Soft PVC hose, 13 mm bore and 19 mm outside, links the water sensors of a sea instrument to its pump. Each instrument needs three identical hose connections into PVC blocks, 120 a year in all.

- Each block has a plain hole 12.1 mm across. In two of them the water way begins 12.7 mm below the face. The third is a 30 mm round with a 15 mm bore along its axis, so its wall is 7.5 mm.
- The hose should start about 32 mm out from the block's face.
- Flow is 35 ml/s, and the pump has only about 1 m of head for the whole circuit.
- The hose is held by a 5 mm wide cable tie and must not creep off.
- The connection is permanent on the block's side. It gets knocked when hoses are pulled off on deck.
- Sea water throughout.

A slim tube that sticks out and gets knocked is better in metal than in PVC, so it is turned from 316 bar and passivated.

The spigot is 12 mm across and 12 mm long, bonded into the block with epoxy. That length stops just short of the water way in two of the blocks. In the third it stands 4.5 mm into the 15 mm bore, which still leaves a way past. A 16 mm body, 32 mm long, gives the shoulder that seats on the block and brings the hose out to its place. On the 30 mm round the shoulder touches only along the crown, and the gap at its sides, about 2 mm at most, is filled with epoxy.

The 17 mm tail starts with 9 mm at the hose's own 13 mm bore, where the cable tie sits. A ridge of 13.8 mm follows and keeps the tied hose from creeping off, and then a taper to 11.5 mm for pushing it on.

The 7 mm bore runs the water at 0.9 m/s, a velocity head of only 0.04 m.

CAD program (build123d, mm):

```python
"""Hose barb. Its spigot, as long as it is thick, is bonded into PVC with epoxy."""

from build123d import *

BARB_D, BARB_BODY, BARB_TAIL, BARB_SPIGOT, BARB_BORE = 16, 32, 17, 12, 7
HOSE_BORE = 13


def half_section(corners):
    """The section of a turned piece from corners (diameter, z) or (diameter, z, chamfer)."""
    spots, points = [Vector(c[0] / 2, c[1]) for c in corners], []
    for k, c in enumerate(corners):
        here, beside = spots[k], (spots[k - 1], spots[(k + 1) % len(spots)])
        points += [here + (p - here).normalized() * c[2] for p in beside] if len(c) > 2 else [here]
    with BuildSketch(Plane.XZ) as section:
        with BuildLine():
            Polyline(*points, close=True)
        make_face()
    return section.sketch


def barb_tail(start):
    """Corners of a tail for 13 mm hose, from its shoulder at z = start to its tip."""
    return [(HOSE_BORE, start), (HOSE_BORE, start + 9), (HOSE_BORE + 0.8, start + 9), (HOSE_BORE + 0.8, start + 10), (HOSE_BORE - 1.5, start + BARB_TAIL)]


with BuildPart() as part:
    revolve(half_section([(BARB_BORE, -BARB_SPIGOT), (BARB_SPIGOT, -BARB_SPIGOT, 0.5), (BARB_SPIGOT, 0), (BARB_D, 0, 0.3), (BARB_D, BARB_BODY, 0.5), *barb_tail(BARB_BODY),
                          (BARB_BORE, BARB_BODY + BARB_TAIL)]), Axis.Z)

result = part.part
```
